- Keeps brackets from falling over the rim of a vibratory bowl where its track nears the top. On its side a bracket is 17 mm high.
- Datum: bowl axis; heights above the bench; angles anticlockwise from above. Feed is clockwise.
- Bowl wall: radius 197.1 inside, 199.0 outside, rim at 374.
- Track: runs along the wall's inside. Its outer edge is at 350.8 at -77.5° and climbs 55 mm a turn, to 373.0 at -223°.
- At -223° another wall takes over the guiding. Its inner face is at radius 199.0 there, and no edge may face the feed.
- A sweeping strip on the wall's inside touches this part at -79°, where it curls inward.
- The machine may be 450 mm high.
- Shaken ±0.41 mm at 95 Hz.
- The bowl is stainless 304; 120 are built a year.

Up to -77.5° the bowl's own rim stands 23 mm above the track, 6 mm more than a bracket on its side. From there on the track eats up that height, until only 1 mm is left. So the extra wall starts at -77.5° and is 22 mm high, about as much as the track still climbs. Its top, at 396 mm, is never less than 23 mm above the track.

Raising the whole bowl wall instead would add sheet round the other 214°, where nothing needs it.

The radii are those of the bowl wall, 197.1 and 199.0, so the two meet edge to edge and the brackets run on a flush face. It ends at -223°, inside the next wall, and the file steps outward there by 1.9 mm without meeting an edge. The top corner at the start is bevelled, about 6 × 5 mm.

It is laser cut from 1.9 mm stainless 304 and rolled.

The model, in CadQuery:

```python
"""Rim wall. z = 0 is its lower edge, on the bowl wall's rim, 374 above the bench."""

import math
import cadquery as cq

SHEET = 1.9
WALL_IN = 197.1
WALL_R, RIM_Z = WALL_IN + SHEET, 374
RIM_WALL_START, RIM_WALL_TOP = -77.5, 396
OUTLET_START = 137


def polar(r, angle):
    return (r * math.cos(math.radians(angle)), r * math.sin(math.radians(angle)))


def facing(angle, r=0, z=0):
    """An upright plane that looks outward: x anticlockwise, y up."""
    return cq.Plane(
        origin=(*polar(r, angle), z),
        xDir=(*polar(1, angle + 90), 0),
        normal=(*polar(1, angle), 0),
    )


def sector(inner, outer, start, end):
    """Part of a ring."""
    middle = (start + end) / 2
    return (
        cq.Workplane("XY")
        .moveTo(*polar(inner, start))
        .threePointArc(polar(inner, middle), polar(inner, end))
        .lineTo(*polar(outer, end))
        .threePointArc(polar(outer, middle), polar(outer, start))
        .close()
    )


def trim(plane, *points, reach=15):
    """The block to cut away for a corner of a rolled strip, square to the strip."""
    return cq.Workplane(plane).polyline(points).close().extrude(reach, both=True)


top = RIM_WALL_TOP - RIM_Z
wall = sector(WALL_IN, WALL_R, RIM_WALL_START, OUTLET_START - 360).extrude(top)
wall = wall.cut(trim(facing(RIM_WALL_START, WALL_R, top), (1, 1), (-7, 1), (1, -6)))

result = wall
```
